Design the inner support of a lift's drum shaft, which also carries the lower end stop. Datum: the floor of a slot in the base plate, directly under the shaft; y to the back, z up.

- Slot: 12.1 mm wide, 49 mm long, y -22.2 to 26.8. M4 screws come up through it at y -13.7 and 18.3.
- Shaft axis at z 37.8, in a 10 x 22 x 6 mm ball bearing. Nothing inside 19 mm diameter may touch its outer ring. The shaft's other bearing, beyond the drum, has a seat that is open towards the drum and stops the shaft only away from this support; this support must stop it the other way, with a little end play. The drive puts 125 N on this one, besides belt preload.
- A rubber buffer, 15 mm high with a 5 mm M4 stud, at y 16.3; its top must be at z 77.8. Allow 800 N down.
- A 40 mm square motor with R5.5 corners passes over the front, its axis about 38 mm ahead of and 38 mm above the shaft. It slides 1.5 mm towards the shaft and must not touch.
- 600 a year.

The buffer's height and the slot settle the outline: a block 12 mm thick, 44 mm deep and 62.8 mm high, milled from 6061. Across the bearing's bore some 280 mm² remain, where 800 N is 3 MPa on average. The buffer stands about 12 mm behind the middle of that section, which brings the rear edge to about 5 MPa. 6061 bears many times that, so strength decides nothing.

The seat is bored to 22.01 mm and 6.2 mm deep for a 6 mm bearing. It opens towards the drum, and its shoulder stops the shaft on this side as the other bearing's does on the far side. The extra 0.2 mm is the shaft's end play; without it, the two bearings would load each other with every error of length. Behind the seat the bore narrows to 19 mm and touches only the outer ring. A 0.5 mm lead-in helps the bearing start.

The motor would run into the upper front corner, so that is cut away by 15 mm at 45°. With the motor slid fully in, about 5 mm remains.

The foot has two M4 threads 10 mm deep, and the top one 7 mm deep for the buffer's stud.

CAD program (FreeCAD, mm):

```python
"""Bearing post, drawn where it stands in the machine: the slot's floor is at z 11.2, the shaft's axis at y 135.66 and z 49, and the post's middle at x 12."""

import math
import FreeCAD as App
import Part
from FreeCAD import Vector

UP = Vector(0, 0, 1)
DOWN = Vector(0, 0, -1)
LEFT = Vector(-1, 0, 0)
PITCH = {2: 0.4, 2.5: 0.45, 3: 0.5, 4: 0.7, 5: 0.8, 6: 1}  # ISO 261 coarse
DRILL_POINT = 140
LEAD_IN = 0.5
SEAT_PLAY = 0.01


def tapped(d, depth, points, way):
    """The thread, its pilot drill and the drill's point, at each point."""
    pilot, deep = round(d - PITCH[d], 2), depth + 2 * PITCH[d]
    tip = pilot / 2 / math.tan(math.radians(DRILL_POINT / 2))
    tools = []
    for p in points:
        tools += [
            Part.makeCylinder(d / 2, depth, p, way),
            Part.makeCylinder(pilot / 2, deep, p, way),
            Part.makeCone(pilot / 2, 0, tip, p + way * deep, way),
        ]
    return tools


def level(points, z):
    return [Vector(x, y, z) for x, y in points]


LIFT_LOW = 179
HTD5_PITCH, HTD5_BACK = 5, 1.2


def pitch_radius(pitch, count):
    return count * pitch / (2 * math.pi)


BASE_T = 12.7
SEAT_Y = 184
LIFT_RAIL_TOP = 28  # profile rail, size 15
PLATE_BACK, PLATE_T = SEAT_Y - LIFT_RAIL_TOP, 8
PLATE_FRONT = PLATE_BACK - PLATE_T
PLATE_BOTTOM = -90
BUFFER_H = 15
BUFFER_X = 12
BUFFER_Y = PLATE_BACK - PLATE_T / 2
B6900_OUTSIDE, B6900_WIDTH, B6900_LIP = 22, 6, 19
DRUM_FLOAT = 0.2  # of the bearing in the post
DRUM_TEETH = 14
DRUM_Z = 49
DRUM_Y = PLATE_FRONT - HTD5_BACK - pitch_radius(HTD5_PITCH, DRUM_TEETH)  # the rear run lies on the carriage plate
FOOT_SLOT = 1.5  # plate and post stand so deep in the base
FOOT_Z = BASE_T - FOOT_SLOT
POST_T, POST_Y, POST_TOP = 12, (116, 160), LIFT_LOW + PLATE_BOTTOM - BUFFER_H
POST_X, POST_RELIEF = BUFFER_X + POST_T / 2, 15  # its inner face; the corner is cut away for the motor's slide
POST_FEET = [(BUFFER_X, y) for y in (122, 154)]


def bearing_seat(outside, lip, place, way, deep, through):
    """A seat with a lead-in, and its shoulder; the way goes into the metal."""
    r = (outside + SEAT_PLAY) / 2
    return [
        Part.makeCone(r + LEAD_IN, r, LEAD_IN, place, way),
        Part.makeCylinder(r, deep, place, way),
        Part.makeCylinder(lip / 2, through, place, way),
    ]


POST_HOLES = tapped(4, 10, level(POST_FEET, FOOT_Z), UP) + tapped(4, 7, [Vector(BUFFER_X, BUFFER_Y, POST_TOP)], DOWN)


def post_outline():
    y0, y1 = POST_Y
    points = [
        (y0, FOOT_Z),
        (y1, FOOT_Z),
        (y1, POST_TOP),
        (y0 + POST_RELIEF, POST_TOP),
        (y0, POST_TOP - POST_RELIEF),
        (y0, FOOT_Z),
    ]
    return Part.Face(Part.makePolygon([Vector(POST_X, y, z) for y, z in points]))


post = post_outline().extrude(LEFT * POST_T)
seat = bearing_seat(B6900_OUTSIDE, B6900_LIP, Vector(POST_X, DRUM_Y, DRUM_Z), LEFT, B6900_WIDTH + DRUM_FLOAT, POST_T)
for tool in seat + POST_HOLES:
    post = post.cut(tool)

result = post.removeSplitter()
Part.show(result)
```
